- Keeps rain out round a locker door that closes flat against a side panel.
- Datum: middle of the opening's lower edge, seen from outside. The opening is 622 mm wide and 340 mm high.
- A latch slot, 90 mm wide, runs from the opening down to 24 mm below its edge. Water must not get in there either.
- The closed door covers 330 mm to each side, from 37 mm below the lower edge to 365 mm above it.
- Gap between panel and closed door: 4 mm, both faces flat but for two things. Screw heads, 7.6 mm wide and 2.2 mm high, stand on the panel 325 mm to each side of the middle. A hinge leaf, 1 mm thick, lies behind the door from 352.5 mm above the lower edge upward.
- The seal is glued to the panel.
- A small latch motor pulls the door shut, so the whole seal may push back with 100 N at most.
- Outdoor use, with the door opened many times a day.
- Two doors per robot: 100 a year.

With at most 100 N allowed round about two metres of seal, the material has to be soft. I use soft EPDM foam 6 mm thick, squeezed to 4 mm, where it presses with about 4 kPa. Only an extra-soft grade does that. Common soft closed-cell EPDM presses with 14 to 35 kPa when squeezed by just a quarter, which would be 260 N or more here. So the order must ask for 5 kPa at most at 4 mm, and for a grade that is watertight at that squeeze: many foams this soft have open cells, and rain soaks through them.

The latch slot sets the shape. The seal runs below it instead of round it, so the inner edge is 623 x 367 mm, from 25 mm below the opening to 2 mm above. The outer edge is 641 x 386 mm. At the bottom that leaves 2.5 mm to the door's edge, so the foam stays covered. It can't grow wider at the sides or the top: the screw heads are 0.7 mm away and the hinge leaf 1 mm.

The strip is then 9 to 9.5 mm wide and about 18,600 mm² in area. At 4 kPa it pushes back with 75 N.

I cut it as one closed ring from sheet with a simple steel-rule die. Strips would leave joints at the corners, where water runs. The corners are rounded, 16 mm outside and 8 mm inside.

The model, in build123d:

```python
"""Door seal. z = 0 is 471 below the opening's lower edge; x = 0 is the panel's face, and x points outward."""

from build123d import *

OPENING = 622
OPENING_Z = (471, 811)
STRIKER_Z = 451
ALONG_X = Plane.YZ  # sketch in y and z, depth is x


def slab(w, h, r, low, high, at=(0, 0), plane=Plane.XY):
    """A rounded rectangle on a plane, between two depths."""
    with BuildPart() as part:
        with BuildSketch(plane.offset(low)), Locations(at):
            RectangleRounded(w, h, r)
        extrude(amount=high - low)
    return part.part


def cut(shapes):
    add(shapes, mode=Mode.SUBTRACT)


low, high = STRIKER_Z - 5, OPENING_Z[1] + 2
with BuildPart() as seal:
    add(slab(OPENING + 19, high - low + 19, 16, 0, 6, (0, (low + high) / 2), ALONG_X))
    cut(slab(OPENING + 1, high - low, 8, 0, 6, (0, (low + high) / 2), ALONG_X))

result = seal.part
```
